A glass pushed against this paddle starts the water in a refrigerator door. Datum: pivot axis, middle of the width; y up, z forward, mm.
- Pivots: two saddles, 6.25 bore, 3 thick, centred at x ±47, open to the rear, where a fixed cap 0.2 behind each pin holds it in.
- It works through a housing window 81.4 wide.
- Rest: the rear of a housing wall through y −42, z −25, rising 30° toward the front.
- Switch lever tip at x 47, y −37, z −25. Fixed stops beside it, x ±33 to ±41, end the swing at 4.1°.
- Return spring: a 1.3 mm leg at x 58 pushes forward at y −33, z −25; its coil sits on the right pivot, out to x 59.
- A fixed ice spout, about 57 across, has its front at z −4 where y is −92; keep 1 mm clear.
- Water falls past at z 21, in an 8 mm stream.
- Glasses push between y −15 and −75, with up to 50 N.
- Wet, visible; 100,000 a year.

I mould it in ABS as a shell with a 2.5 mm wall and paint it. At 79.5 mm wide it has about 1 mm each side in the window.

The pivot pins are moulded on, 6 mm thick, on hangers that hold their axis 12.5 mm above the face's top edge. They run out to x 61.5, so the right one also carries the spring.

Lugs on both sides rest on the housing and meet the end stops. The right one also takes the spring's leg, behind a small lip, and presses the switch. A 50 N push at y −75 puts 50 x 75 / 37 = 101 N on the two stops. Two 1.4 mm ribs stiffen the face.

The face lies at z 15 and curves back underneath, where a notch of 30 mm radius clears the spout. The notch starts 8 mm in front of it and moves 92 x 0.072 = 6.6 mm. At the top a scoop 2.7 mm deep keeps the face away from the stream.

CAD program (FreeCAD, mm):

```python
"""Water paddle."""

from math import cos, radians, sin, tan

import FreeCAD as App
import Part
from FreeCAD import Vector

WALL, THIN = 2.5, 2
DRAFT, RIB_DRAFT = 1, 0.6
END_DRAFT = 2
STEP_Y = 137
STEP_Z = -23
CEILING = 30
WATER_PIVOT = (163, -31)
PIN_D = 6
PIN_END = 61.5
END_PLAY = 0.4
SADDLE_X = 47
SADDLE_T = 3
SHOULDER_X = SADDLE_X - SADDLE_T / 2 - END_PLAY
LEG_LIP = 3
WATER_W, WATER_FACE, WATER_TOP, WATER_FOOT, WATER_BACK = 79.5, 15, -12.5, -92, -36
WATER_BEND_R, WATER_CORNER_R, WATER_RAKE = 15, 4, 5.5
NOTCH_R, NOTCH_Z = 30, -26
SCOOP_R, SCOOP_DEPTH, SCOOP_TILT = 13, 2.7, 16
HANGER_H = 4
LUG_CORNER = (-33, -25)
LUG_T = 3
WATER_RIBS, WATER_RIB_L, WATER_RIB_H = [(-18, -46), (18, -46)], 64, 4
ARM_T = 3.4
RIB = 1.4


def slope(angle):
    return tan(radians(angle))


def ceiling_y(z, behind=0):
    return STEP_Y + (z - STEP_Z) * slope(CEILING) + behind / cos(radians(CEILING))


def lug_rest(z):
    """The point at a depth where the water paddle's lugs rest on the rear of the sloping housing wall."""
    return ceiling_y(z + WATER_PIVOT[1], WALL) - WATER_PIVOT[0], z


WATER_END = (WATER_FOOT - (WATER_FACE - WATER_BACK) * slope(WATER_RAKE), WATER_BACK)
WATER_EDGE = [(WATER_TOP - WATER_CORNER_R - 1, 0), LUG_CORNER, lug_rest(LUG_CORNER[1]), (WATER_END[0] + WALL, WATER_BACK)]


def rectangle(centre, width, length):
    """A rectangular wire, level and centred."""
    x, y = width / 2, length / 2
    corners = [(-x, -y), (x, -y), (x, y), (-x, y), (-x, -y)]
    return Part.makePolygon([centre + Vector(u, v, 0) for u, v in corners])


def drafted_block(centre, width, length, height):
    """A block that stands on a centred rectangle and narrows along its height."""
    narrowing = 2 * abs(height) * slope(DRAFT)
    base = rectangle(centre, width, length)
    end = rectangle(centre + Vector(0, 0, height), width - narrowing, length - narrowing)
    return Part.makeLoft([base, end], True, True)


def profile(points, start, length):
    """A side profile of (y, z) points, extruded along X."""
    wire = Part.makePolygon([Vector(start, y, z) for y, z in [*points, points[0]]])
    return Part.Face(wire).extrude(Vector(length, 0, 0))


def arch(y, width, front, depth):
    """An outline with a round nose at z = front, and drafted legs that run back."""
    r = width / 2
    c, s = cos(radians(END_DRAFT)), sin(radians(END_DRAFT))
    x, z = r * c, front - r + r * s
    right, left = Vector(x, y, z), Vector(-x, y, z)
    nose = Part.Arc(right, Vector(0, y, front), left).toShape()
    legs = Part.makePolygon([
        left,
        Vector(-x - depth * s, y, z - depth * c),
        Vector(x + depth * s, y, z - depth * c),
        right,
    ])
    return Part.Face(Part.Wire([nose, *legs.Edges]))


def water_body(inset):
    """The water paddle as a solid, or the room inside it."""
    rake = inset / cos(radians(WATER_RAKE))
    foot = (WATER_FOOT + rake - inset * slope(WATER_RAKE), WATER_FACE - inset)

    # the corner radius grows with the draft, round fixed centres
    sections = []
    for depth in (0, 80):
        core = rectangle(
            Vector(0, WATER_TOP - 60, WATER_FACE - depth),
            WATER_W - 2 * WATER_CORNER_R,
            120 - 2 * WATER_CORNER_R,
        )
        radius = WATER_CORNER_R - inset + depth * slope(RIB_DRAFT)
        sections.append(core.makeOffset2D(radius).Wires[0])
    outline = Part.makeLoft(sections, True, True)

    body = profile(
        [(20, foot[1]), foot, (foot[0] - 70 * slope(WATER_RAKE), foot[1] - 70), (20, foot[1] - 70)],
        -WATER_W,
        2 * WATER_W,
    )
    bend = [e for e in body.Edges if e.CenterOfMass.isEqual(Vector(0, *foot), 1e-4)]
    body = body.makeFillet(WATER_BEND_R - inset, bend).common(outline)
    if not inset:
        front = max(body.Faces, key=lambda f: f.CenterOfMass.z)
        edges = sorted(front.Edges, key=lambda e: e.CenterOfMass.y)
        body = body.makeFillet(1.5, edges[1:])  # all but the edge at the bend

    # scoop behind the water stream
    scoop = Part.makeCylinder(SCOOP_R + inset, 60, Vector(0, -30, SCOOP_R), Vector(0, 1, 0))
    scoop.rotate(Vector(0, 0, 0), Vector(1, 0, 0), -SCOOP_TILT)
    scoop.translate(Vector(0, WATER_TOP, WATER_FACE - SCOOP_DEPTH))
    return body.cut(scoop)


def pins(start):
    """A paddle's two pivot pins, with the webs that set its end play."""
    pin = Part.makeCylinder(PIN_D / 2, PIN_END - start, Vector(start, 0, 0), Vector(1, 0, 0))
    pin = pin.makeChamfer(0.6, [e for e in pin.Edges if e.CenterOfMass.x > PIN_END - 0.01])
    web = drafted_block(Vector((start + SHOULDER_X) / 2, 0, 0), SHOULDER_X - start, PIN_D + 4, THIN)
    pair = pin.fuse(web)
    return pair.fuse(pair.mirror(Vector(0, 0, 0), Vector(1, 0, 0)))


side = WATER_W / 2 - 0.2
paddle = water_body(0).common(
    profile([*WATER_EDGE, (-100, WATER_BACK), (-100, 20), (0, 20), (0, 0)], -WATER_W, 2 * WATER_W)
)

hanger_l = PIN_D - WATER_TOP + WATER_CORNER_R
for height in (HANGER_H, -PIN_D / 2):  # hangers up to the pivots
    for s in (-1, 1):
        centre = Vector(s * (side - ARM_T / 2), WATER_TOP - WATER_CORNER_R + hanger_l / 2, 0)
        paddle = paddle.fuse(drafted_block(centre, ARM_T, hanger_l, height))
paddle = paddle.cut(water_body(WALL))

# notch round the ice spout
notch = arch(WATER_FOOT + 8, 2 * NOTCH_R, NOTCH_Z + NOTCH_R, 20).extrude(Vector(0, -20, 0))
paddle = paddle.cut(notch)

# ribs behind the face
for x, y in WATER_RIBS:
    paddle = paddle.fuse(drafted_block(Vector(x, y, WATER_FACE - WALL), RIB, WATER_RIB_L, -WATER_RIB_H))

# lugs: they rest on the housing, and the right one takes the spring and works the switch
lead_in = tuple(c + (e - c) * (LUG_T / -LUG_CORNER[1]) for c, e in zip(LUG_CORNER, WATER_EDGE[0]))
lug = profile(
    [LUG_CORNER, lead_in, lug_rest(LUG_CORNER[1] + LUG_T), WATER_EDGE[2]],
    side - 1,
    PIN_END - side + 1,
)
lip = drafted_block(Vector(PIN_END - RIB / 2, LUG_CORNER[0] - 3, LUG_CORNER[1]), RIB, 6, -LEG_LIP)
paddle = paddle.fuse(lug).fuse(lug.mirror(Vector(0, 0, 0), Vector(1, 0, 0))).fuse(lip)
paddle = paddle.fuse(pins(side - 1))

result = paddle.removeSplitter()
Part.show(result)
```
